Inside each eyeball of an android head, this part joins ball, camera and drive. Datum: the eye's centre.

- It turns ±30° about an upright pin, 2 x 12 mm, through the datum. The pin turns with it in a tongue, which comes from behind, is 4 mm high and ends in a 5.4 mm round, 6 mm high.
- The eyeball is open at the back. Its bore is 23 mm wide up to 3.4 mm ahead of the datum, then 18 mm wide up to 7 mm ahead, then 12.4 mm wide up to 9.6 mm ahead.
- The camera is 8 mm square and 4 deep, its back 5.4 mm ahead. Its thin lead must get out at the back.
- A rod with a ball end turns the eye with up to 31 N. The ball's centre lies 7 mm outboard, level with the datum; its collar needs a seat 3.5 mm lower, with a 2 mm screw.
- Left and right eyes should share the part.
- 200 a year.

A round plate, 17.8 mm across and 3.6 mm thick, plugs into the eyeball's 18 mm bore, and everything else grows backward from it inside 22.6 mm. The camera sits in a square recess in its front, with a 3 mm slot above for the lead.

Two cheeks fork over the tongue with 0.1 mm of play on each side. The pin is pressed into both, in a bore reamed in line at 1.95 mm. A floor below stops it, and a 1.2 mm hole in that floor lets it be pushed out again, but only with the eyeball off, whose wall otherwise covers both ends of the pin.

The rod's ball needs a ledge on the outboard side only. I give the part one on each side, 4.2 mm thick, so the same piece fits both eyes.

Sintered PA12 suits such a small shape with pockets from several directions, and it holds the thread-forming screw.

The model, in CadQuery:

```python
"""Eye carrier. Holds the camera, forks over the frame's tongue, and has a ledge on each side for the yaw rod's ball."""

import math
import cadquery as cq

PLAY = 0.2
PIN_PILOT = 1.6
EYE_R = 13
EYE_BORES = [(23, -3.4), (18, -7), (12.4, -9.6)]  # diameter, y of the floor
EYE_ARM = 7
BALL_FOOT = 3.5
CAMERA = (8, 4)
CAMERA_Y = -5.4
TONGUE_T = 6
EYE_PIN = (2, 12)
PIN_PRESS = 1.95
PIN_PUSH = 1.2


def strap(z, start, end, r, height):
    """A lever with round ends of radius r, from start to end, extruded from z."""
    (u, v), (p, q) = start, end
    return (
        cq.Workplane("XY", origin=((u + p) / 2, (v + q) / 2, z))
        .slot2D(math.hypot(p - u, q - v) + 2 * r, 2 * r, math.degrees(math.atan2(q - v, p - u)))
        .extrude(height)
    )


(d, front), back, fork, ledge = EYE_BORES[1], EYE_BORES[0][1], TONGUE_T / 2 + PLAY / 2, 4.2

body = cq.Workplane("XZ", origin=(0, back, 0)).circle(d / 2 - 0.1).extrude(back - front)
for s in (1, -1):
    body = body.union(strap(s * fork, (0, back - 0.5), (0, 0), 3, s * (EYE_PIN[1] / 2 - fork)))
    body = body.union(strap(-BALL_FOOT, (s * 2.5, back + 1), (s * EYE_ARM, 0), 2, -ledge))

# a floor under the pin
body = body.union(
    cq.Workplane("XY", origin=(0, 0, -EYE_PIN[1] / 2)).circle(3).extrude(-(BALL_FOOT + ledge - EYE_PIN[1] / 2))
)
body = body.intersect(
    cq.Workplane("XZ", origin=(0, front, 0)).circle(EYE_BORES[0][0] / 2 - 0.2).extrude(-EYE_R)
)

ball_pilots = (
    cq.Workplane("XY", origin=(0, 0, -BALL_FOOT))
    .pushPoints([(EYE_ARM, 0), (-EYE_ARM, 0)])
    .circle(PIN_PILOT / 2)
    .extrude(-ledge)
)
camera = (
    cq.Workplane("XZ", origin=(0, CAMERA_Y, 0))
    .rect(CAMERA[0] + 0.2, CAMERA[0] + 0.2)
    .extrude(CAMERA_Y - front + 1)
)
# way for the camera's lead
lead_bottom = EYE_PIN[1] / 2 + 0.3
lead_hole = (
    cq.Workplane("XZ", origin=(0, back, 0))
    .center(0, (lead_bottom + d / 2) / 2)
    .rect(3, d / 2 - lead_bottom)
    .extrude(back - front + 1)
)
lead_groove = (
    cq.Workplane("XZ", origin=(0, CAMERA_Y, 0))
    .center(0, d / 4)
    .rect(3, d / 2)
    .extrude(CAMERA_Y - front + 1)
)
body = body.cut(ball_pilots).cut(camera).cut(lead_hole).cut(lead_groove)

result = (
    body.copyWorkplane(cq.Workplane("XY", origin=(0, 0, EYE_PIN[1] / 2)))
    .pushPoints([(0, 0)])
    .cskHole(PIN_PRESS, PIN_PRESS + 2 * 0.2, 90, depth=EYE_PIN[1] + PLAY)
    .cut(cq.Workplane("XY").circle(PIN_PUSH / 2).extrude(-EYE_R))  # to push it out
)
```
